An air cylinder drives a flat blade through bone. We need the piece between them, which rides on a carriage.

Drawn back, with x forward and z above the knife's axis: the cylinder's clevis has a 12.2 mm gap and a 12 mm pin at x 83, z 85. On the carriage stands a support with a 12.1 mm slot, floor at z 62, from x 105 to 151. The carriage itself is z 55 high and runs from x 90.5 to 165.5. The rail below ends at x 247 and is z 46 high; beyond it a round housing reaches z 32.5.

The blade is 4 mm thick, spans z 34 to 56, and starts at x 260. It has 4.5 mm holes at x 268 and 282, z 45. It is changed often, from one side.

Everything moves 80 mm forward; at the end of that stroke only the blade may lie beyond x 374, and all that lies beyond x 348 must fit a slot 16 mm wide with its roof at z 58. Push: 1.87 kN. Sprayed, near food. 20 a year.

Pin, slot and blade all lie in one plane, so the holder is a single profile, cut from 15 mm plate and milled on both faces to 12 mm, +0/-0.1: plate rolled to 12 mm can be too thick for the 12.1 mm slot. It is 304, which welds to the support.

From an eye of 24 mm round the pin it runs over the carriage, 20 mm deep, then slopes down above the rail and drops just beyond the rail's end to the blade's height. In front of the carriage the push acts 27 mm below the bar's middle: 1,870 × 27 / 800 + 1,870 / 240 = 71 MPa. The slimmest place, about 12 mm deep above the rail's end, sees about the same, far below yield.

The front is slit into a fork, 4.06 mm wide and 30 deep. The blade's back stands on its root, so the screws carry no thrust. One cheek is countersunk and the other tapped M4, so both screws come out from one side. The fork ends at x 290.

The part in FreeCAD (millimetres):

```python
"""Blade holder. A cranked bar from the clevis over the carriage and down past the rail, forked for the blade. Drawn flat: its y is the tool's z."""

import FreeCAD as App
import Part
from FreeCAD import Vector

CLEARANCE = {3: 3.4, 4: 4.5, 5: 5.5, 6: 6.6, 8: 9, 10: 11, 12: 13.5, 16: 17.5, 20: 22}
BLADE_CYLINDER_Z = 85
RAIL_X = (37, 247)
RAIL_Z = 31
HOLDER_T = 12
HOLDER_SEAT = 62
HOLDER_TOP = 82
CLEVIS_X, CLEVIS_PIN, BLADE_T, BLADE_SCREWS, FORK_END, BLADE_COUNTERSINK = 83, 12, 4, [(268, 45), (282, 45)], 290, 9
BLADE_X = (260, 394)
BLADE_Z = (34, 56)
BOTTOM = -HOLDER_T / 2


def holes(points, d, depth):
    """Holes that go into the piece from its bottom face."""
    return [Part.makeCylinder(d / 2, depth, Vector(x, y, BOTTOM)) for x, y in points]


def bore(point, d, depth, lead_in):
    """A seat in the bottom face, with its lead-in."""
    cone = Part.makeCone(d / 2 + lead_in, d / 2, lead_in, Vector(*point, BOTTOM))
    return holes([point], d, depth) + [cone]


def outline(points, radius):
    """A bar of the holder's thickness, with its upright edges rounded."""
    corners = [Vector(x, y, BOTTOM) for x, y in points]
    face = Part.Face(Part.makePolygon(corners + corners[:1]))
    bar = face.extrude(Vector(0, 0, HOLDER_T))
    return bar.makeFillet(radius, [e for e in bar.Edges if e.BoundBox.ZLength > HOLDER_T / 2])


(low, high), heel = BLADE_Z, BLADE_X[0]
part = outline([(CLEVIS_X, BLADE_CYLINDER_Z - 10), (104, HOLDER_SEAT), (165, HOLDER_SEAT), (RAIL_X[1] + 3, RAIL_Z + 17), (heel - 7, low), (FORK_END, low), (FORK_END, high), (heel + 6, high),
                (180, HOLDER_TOP), (120, HOLDER_TOP), (CLEVIS_X, BLADE_CYLINDER_Z + 10)], 4)
part = part.fuse(Part.makeCylinder(12, HOLDER_T, Vector(CLEVIS_X, BLADE_CYLINDER_Z, BOTTOM))).removeSplitter()

slot = BLADE_T / 2 + 0.03
part = part.cut(Part.makeBox(BLADE_X[1] - heel, 70, 2 * slot, Vector(heel, 0, -slot)))
cutters = holes([(CLEVIS_X, BLADE_CYLINDER_Z)], CLEVIS_PIN + 0.1, HOLDER_T)
cutters += holes(BLADE_SCREWS, 4, HOLDER_T)
for point in BLADE_SCREWS:
    cutters += bore(point, CLEARANCE[4], HOLDER_T / 2, (BLADE_COUNTERSINK - CLEARANCE[4]) / 2)
for cutter in cutters:
    part = part.cut(cutter)

result = part.removeSplitter()
Part.show(result)
```
